A thin sensor capillary leaves a water tank through a stuffing box, and a soft silicone packing seals round it. The packing needs a firm backing on both faces: two identical pieces in each box, two boxes per appliance, 4,000 pieces a year.

Datum: the capillary's axis. The capillary is 1.8 mm in diameter and already has a 6 mm bulb on one end and an instrument on the other, so nothing can be threaded over it. The box is 8.5 mm in diameter and 5.5 mm deep. The packing is 2.5 mm thick when pressed. The inner piece rests on a step round a 6.5 mm bore; the outer one is pushed by a cap with a 6.5 mm hole and must still be guided by the box. Together the pieces should keep the capillary central. Warm water may reach them.

Since it can't be threaded on, the piece is a disc with a slot from its edge to the centre, and slips on sideways. The slot is 2 mm wide and ends in a half circle about the axis, which leaves 0.1 mm round the capillary. Fitted with their slots opposed, two discs close in on the capillary from both sides and centre it.

The disc is 8.3 mm across. That slides in the box and overlaps each 6.5 mm hole by 0.9 mm. At 2 mm thick, the inner disc and the packing take up 4.5 mm, so the outer disc still sits 1 mm deep in the box.

It is cut by laser from 304 sheet, with the slot's mouth rounded to 0.3 mm so that it doesn't scratch the capillary. Tumbling removes the burrs, and passivation guards it against the damp.

The model, in CadQuery:

```python
"""Follower."""

import cadquery as cq

CAPILLARY_D = 1.8
CHAMBER_D = 8.5
FOLLOWER_T = 2
FOLLOWER_PLAY = 0.2

# Slips sideways on the capillary; one backs each face of the packing, and their opposed slots centre the capillary
slot_w = CAPILLARY_D + FOLLOWER_PLAY
slot = (
    cq.Workplane("XY")
    .center(CHAMBER_D / 2, 0)
    .slot2D(CHAMBER_D + slot_w, slot_w)
    .extrude(FOLLOWER_T)
)

result = (
    cq.Workplane("XY")
    .circle((CHAMBER_D - FOLLOWER_PLAY) / 2)
    .extrude(FOLLOWER_T)
    .cut(slot)
    .edges("|Z")
    .edges(">X")
    .fillet(0.3)
)
```
